- Two identical halves close the magnetic path of a 65 kHz charger transformer.
- At its peak each pulse stores 3 mJ in the core, and the flux density should stay under 0.3 T.
- Datum: the plane where the halves meet, on the coil's axis.
- The coil former is a standard ETD39: bore 13 mm, cheeks 29 mm across, ends at 14.1 mm each side of the datum plane. Its pin rails begin 7 mm to each side of the axis.
- The lower half stands on a circuit board 19.8 mm from the datum plane.
- Needed: 8,000 a year.

At 65 kHz the core must be manganese-zinc ferrite; steel would overheat from eddy currents. Ferrite is pressed as powder, fired and ground, which suits a shape with one pressing direction.

The centre leg is round, 12.5 mm, for the 13 mm bore: about 122 mm². The two outer legs, cut by the 30 mm window, have about 62 mm² each, so the flux density is nearly the same all round. The window is 14.4 mm deep and leaves the former 0.3 mm at each end; the back is 5.4 mm thick. At 12.5 mm the core passes between the pin rails.

Ferrite itself stores little energy, so an air gap must. The centre leg is ground 0.5 mm short in each half, 1 mm together. With 3 mJ in it, B = √(2 x µ0 x 0.003 / (122e-6 x 0.001)) = 0.25 T. The outer legs are ground flat and touch, which keeps the gap, and its stray field, inside the coil.

CAD program (CadQuery, mm):

```python
"""Core half. Mating face on z = 0; the centre leg is ground back by half the air gap."""

import cadquery as cq

CORE_W, CORE_H, CORE_T, WINDOW_D, WINDOW_H, AIR_GAP = 39, 19.8, 12.5, 30, 14.4, 1  # ETD39

window = cq.Workplane("XY").circle(WINDOW_D / 2).extrude(WINDOW_H)
leg = (
    cq.Workplane("XY")
    .workplane(offset=AIR_GAP / 2)
    .circle(CORE_T / 2 - 0.01)
    .extrude(WINDOW_H)
)

core = (
    cq.Workplane("XY")
    .box(CORE_T, CORE_W, CORE_H, centered=(True, True, False))
    .cut(window)
    .union(leg)
)

result = core
```
